A ceiling carriage for an X-ray arc is a folded steel pan, 8 mm thick, that hangs between two rails. The arc hangs from a seat in its middle. Two cross members must stiffen the pan. Origin at the pan's middle, on the upper face of its floor; x across the rails, y along them.

- Support: rollers outside the pan's side walls, with the middle of their treads at x = ±470.5.
- The pan's side walls have their inner faces at x = ±451. The bend's inner radius of 12 mm begins at x = ±439.
- The seat's plate ends at y = ±144. A post stands from y = 248 outward.
- A belt idler turns above the member, with its underside at z = 73.
- Load for both members together: 350 kg at the middle, and a moment of up to 4,000 Nm about y.
- Dry air, under a cover.
- 300 a year.

Each member takes half the load. The weight gives 1,717 N × 941 / 4 = 404 Nm at the middle. The moment adds 4,000 / 2 / 2 = 1,000 Nm. A box section of 80 × 60 × 4 has a section modulus of 18,700 mm³ with its rounded corners, so it sees 1,404 / 18.7 = 75 MPa even if the pan gives no help. Mild steel S235 has a factor of 3.1 and welds well to the pan.

The section lies flat, 80 wide and 60 high. It passes 13 mm under the idler, and centred at y = 200 it fits between seat and post with 16 and 8 mm to spare. A closed section also resists twist.

It is sawn square to 872 mm. Each end stops 3 mm before the pan's bend, so the beam rests on flat plate along its whole length. Nothing else is machined.

CAD program (OpenSCAD, mm):

```openscad
// Carriage beam, drawn about its own middle: its length lies along z (the pan's x), its width along x (the pan's y) and its height along y (the pan's z).
// In the pan the middles of the two beams lie at (0, ±200, 30).

$fn = 96;
eps = 0.01;

CARRIAGE_T = 8;
CARRIAGE_HALF = 459;

function bend_radius(t) = t < 6 ? t : 1.5 * t;

BEAM = [80, 60, 4];
BEAM_L = 2 * (CARRIAGE_HALF - CARRIAGE_T - bend_radius(CARRIAGE_T) - 3);
size = BEAM;
length = BEAM_L;

w = size[0];
h = size[1];
wall = size[2];

module rectangle(w, h, r) {
    offset(r = r)
        square([w - 2 * r, h - 2 * r], center = true);
}

difference() {
    linear_extrude(height = length, center = true)
        rectangle(w, h, 2 * wall);
    linear_extrude(height = length + 2 * eps, center = true)
        rectangle(w - 2 * wall, h - 2 * wall, wall);
}
```
